- Centres a camera plate on a robot's tool face, so that the camera returns to nearly the same place after the plate has been off.
- Datum: the plate's upper face, which lies flat on the tool face.
- Above the datum: a recess in the tool face, 31.5 H7 and 6.2 mm deep.
- Below it: the plate, 4 mm thick, with a 20 mm hole on the same axis. The part stays in the plate for good and must not stand out underneath.
- Four M6 screws and a 6 mm pin, both elsewhere, clamp the plate and take all load and turning.
- It must slip into the recess by hand.
- Indoors, dry to splashed.
- 1,000 a year.

Screws and pin take the load, so this part only has to be round and concentric. A small turned piece of 6061 does that, with both diameters cut in one setting.

The upper end is 31.43 mm across, which leaves 0.07 mm in the recess: close enough to bring the camera back, and loose enough to go in by hand. It is 5 mm high in a recess of 6.2 mm, so it can never touch the bottom and hold the plate off the tool face. The lower end is 19.96 mm across and is glued into the 20 mm hole; the 0.04 mm of play is the glue's room. It stops 0.5 mm short of the plate's underside.

The step between the two lies on the plate and sets the height. Chamfers of 0.5 mm lead both ends in. A 10 mm bore runs through the middle.

The part in OpenSCAD (millimetres):

```openscad
// Adapter. z = 0 is the plate's underside; the plate's upper face, the brief's datum, is at z = 4, and the tool face's recess lies above it.

$fn = 96;

LEAD_IN = 0.5;
PILOT_PLAY = 0.07;
GLUE_PLAY = 0.04;
ISO_RECESS = [31.5, 6.2];
PLATE_T = 4;
ADAPTER_PILOT = 20;
ADAPTER_BORE = 10;

module adapter_section() {
    spigot = (ISO_RECESS[0] - PILOT_PLAY) / 2;
    pilot = (ADAPTER_PILOT - GLUE_PLAY) / 2;
    polygon([
        [ADAPTER_BORE / 2, 0.5],
        [pilot - LEAD_IN, 0.5],
        [pilot, 0.5 + LEAD_IN],
        [pilot, PLATE_T],
        [spigot, PLATE_T],
        [spigot, PLATE_T + 5 - LEAD_IN],
        [spigot - LEAD_IN, PLATE_T + 5],
        [ADAPTER_BORE / 2, PLATE_T + 5]
    ]);
}

rotate_extrude() adapter_section();
```
